- It joins a long tubular drive shaft to the coupling of a servo motor in a robot's forearm.
- Datum: the coupling's mouth, on the common axis.
- Coupling: Ø32 outside, with a Ø20 bore free for 40 mm from the mouth and a keyway for a 6 × 6 × 20 key. The joint must have no play.
- Shaft: tube Ø32 × 3, its end 5 mm from the coupling's mouth. Inside it has a ground seat Ø26.4, 27 mm deep.
- Torque: 11 Nm steady, 24 Nm peak, reversing.
- Speed: up to 4,500 rpm, so both ends must run true.
- The joint to the tube is permanent.
- Dry, inside a closed arm. 4,000 a year.

Because the tube joint is permanent, I weld it. S355 suits that, and the torque is small: 24 Nm gives 27 MPa of shear in the Ø16.5 core that the keyseat leaves whole.

The stub is turned in three steps:
- A spigot Ø26.44 and 26 mm long is pressed into the tube's seat. Its 0.04 mm of interference sets the alignment, so the weld only has to hold it.
- A collar Ø32 and 5 mm long fills the gap to the coupling. It is flush with the tube, which gives the weld an even edge.
- A journal 25 mm long is turned to Ø20.4 and ground to Ø20.03 after welding. It is then pressed into the coupling, which removes the play.

The keyseat is 3.5 mm deep in the ground journal. The round of the journal leaves 3 mm of that at the key's sides. At peak torque the key presses 2.4 kN on 14 × 3 mm of its flank, or 57 MPa. Welding pulls the shaft out of true, so the journal is ground afterwards. The welded shaft is straightened to 0.2 mm of run-out, and cleaning that up would take a journal turned to Ø20.03 down to about Ø19.8, loose in the coupling. So I turn it to Ø20.4, with the keyseat milled 3.7 mm deep from there. Grinding then brings them to Ø20.03 and about 3.5 mm.

CAD program (CadQuery, mm):

```python
"""Drive stub as turned before welding, with one keyseat. z = 0 is the coupling's mouth, and the journal runs into the coupling along +z."""

import cadquery as cq

PRESS = 0.03
EDGE = 0.5  # chamfer on each open corner

KEY_WIDTH, KEY_DEPTH, KEY_LENGTH = 6, 3.5, 20  # width, depth in the shaft, length
KEY_Z = 13

STUB_COLLAR = 5
COLLAR_D = 32
TUBE_SEAT_D = 26.4
TUBE_SEAT_L = 26
JOURNAL_D = 20
JOURNAL_L = 25
JOURNAL_STOCK = 0.37  # on the journal's diameter, ground off after welding; the keyseat's depth counts from the ground size
SPIGOT_END = -STUB_COLLAR - TUBE_SEAT_L

spigot_r = (TUBE_SEAT_D + 0.04) / 2
collar_r = COLLAR_D / 2
journal_r = (JOURNAL_D + PRESS + JOURNAL_STOCK) / 2

stub = (
    cq.Workplane("XZ")
    .polyline([
        (0, SPIGOT_END),
        (spigot_r - EDGE, SPIGOT_END),
        (spigot_r, SPIGOT_END + EDGE),
        (spigot_r, -STUB_COLLAR),
        (collar_r - EDGE, -STUB_COLLAR),
        (collar_r, -STUB_COLLAR + EDGE),
        (collar_r, -EDGE),
        (collar_r - EDGE, 0),
        (journal_r, 0),
        (journal_r, JOURNAL_L - EDGE),
        (journal_r - EDGE, JOURNAL_L),
        (0, JOURNAL_L),
    ])
    .close()
    .revolve(360, (0, 0), (0, 1))
)

keyseat = (
    cq.Workplane("YZ", origin=(JOURNAL_D / 2 - KEY_DEPTH, 0, KEY_Z))
    .slot2D(KEY_LENGTH, KEY_WIDTH, 90)
    .extrude(KEY_WIDTH)
)

result = stub.cut(keyseat)
```
